Design the rod that links the piston of a robot's balancing cylinder to the clevis on its arm.
- Datum: the rod's shoulder at the piston end; the clevis bears on the other shoulder, 480 away.
- Piston: a 35 socket, 10 deep, takes the rod's end; behind it is an M24 thread 32 long. Oil must not leak through this joint.
- Clevis: M24 thread, at least 32 deep.
- Between them the rod runs through a 35 mm plain bush, a rod seal and a wiper. They are already in the cylinder's head when the rod is pushed through, clevis end first.
- Load: always a pull, pulsing with each lift, at most 34.5 kN.
- The outer part meets dust and hose water.
- Quantity: 400 a year.

The rod is only ever pulled, so buckling plays no part and the thread reliefs decide its strength. At 19.5 mm across they have 299 mm², and 34,500 / 299 = 115 MPa. That plain stress isn't enough to go by, though: in a sharp corner a load that pulses all day can start a crack. Each corner of the reliefs therefore has a radius of 1.6 mm. The peak at the shoulder is then about 2.2 x 115 = 250 MPa, and quenched and tempered 42CrMo4 bears that. At the shoulders the radius spreads to 19.5 + 2 x 1.6 = 22.7 mm across, so the designers of the piston and the clevis are asked to countersink their M24 holes to at least 24 mm.

Both ends are M24 and 32 long, of which 6 mm is a relief so that the shoulders seat fully. The body is ground to 34.96 to run in the 35 bush.

At the clevis end the body tapers by 1.5 on the radius over 4.5 mm, because that end goes through the seal and wiper first and a sharp edge would cut them. At the piston end a groove for a 2 mm O-ring, 3.8 from the shoulder, lies inside the socket and seals the joint.

The ends are turned and threaded, then the body is ground undersize, hard chromed against rust and seal wear, and ground again to 34.96.

CAD program (build123d, mm):

```python
"""Piston rod."""

from build123d import *

PITCH = {3: 0.5, 4: 0.7, 5: 0.8, 6: 1, 8: 1.25, 10: 1.5, 12: 1.75, 16: 2, 20: 2.5, 24: 3}  # ISO 261 coarse threads
PLAY = 0.04  # comes off the body's diameter, so that it runs in the 35 bush
SEAL_LEAD = (1.5, 4.5)  # the cone over which the seal and wiper are pushed onto the rod: on the radius, and along it
ROD_D, ROD_L, ROD_THREAD, ROD_THREAD_L = 35, 480, 24, 32
RELIEF_R = 1.6  # in the corners of the thread reliefs, where the pulsing pull could start a crack; the M24 holes' countersinks must clear it
CORD_GROOVE, CORD_AT = (1.6, 2.65), 3.8  # ISO 3601 groove for a 2 mm cord, squeezed 20%, and its middle from the shoulder at the piston end


def outline(points, plane=Plane.XY):
    """A sketch through corners (x, y), or (x, y, radius) where the corner is rounded; a negative radius is a bevel."""
    turn = sum(a[0] * b[1] - b[0] * a[1] for a, b in zip(points, [*points[1:], points[0]]))
    with BuildSketch(plane) as shape:
        Polygon(*[p[:2] for p in points[::1 if turn > 0 else -1]], align=None)
        for x, y, radius in (p for p in points if len(p) == 3):
            (fillet if radius > 0 else chamfer)(shape.vertices().sort_by_distance((x, y, 0))[0], abs(radius))
    return shape.sketch


def spin(profile, plane=Plane.XY, mode=Mode.ADD):
    """Revolves corners (radius, z) about the plane's normal."""
    revolve(outline(profile, Plane(plane.origin, plane.x_dir, -plane.y_dir)), Axis(plane.origin, plane.z_dir), mode=mode)


def sleeve(bore, d, z0, z1, edge=0):
    """Half section of a bar or tube with chamfered ends."""
    outside = [(d / 2 - edge, z0), (d / 2, z0 + edge), (d / 2, z1 - edge), (d / 2 - edge, z1)] if edge else [(d / 2, z0), (d / 2, z1)]
    return [(bore / 2, z0), *outside, (bore / 2, z1)]


def cord_groove(d, z, groove=CORD_GROOVE):
    spin(sleeve(d - 2 * groove[0], d + 1, z - groove[1] / 2, z + groove[1] / 2), mode=Mode.SUBTRACT)


def solid_of(profile):
    return [(0, profile[0][1]), *profile, (0, profile[-1][1])]


def stud(size, shoulder, way, length):
    """Profile of a threaded end with its relief, from the shoulder outward."""
    r, root, relief = size / 2, size / 2 - 0.75 * PITCH[size], 2 * PITCH[size]
    return [(root, shoulder, RELIEF_R), (root, shoulder + way * relief, RELIEF_R), (r, shoulder + way * relief), (r, shoulder + way * (length - 2)), (r - 2, shoulder + way * length)]


r = (ROD_D - PLAY) / 2
with BuildPart() as rod:
    spin(solid_of([*stud(ROD_THREAD, 0, -1, ROD_THREAD_L)[::-1], (r, 0), (r, ROD_L - SEAL_LEAD[1]), (r - SEAL_LEAD[0], ROD_L), *stud(ROD_THREAD, ROD_L, 1, ROD_THREAD_L)]))
    cord_groove(ROD_D, CORD_AT)

result = rod.part
```
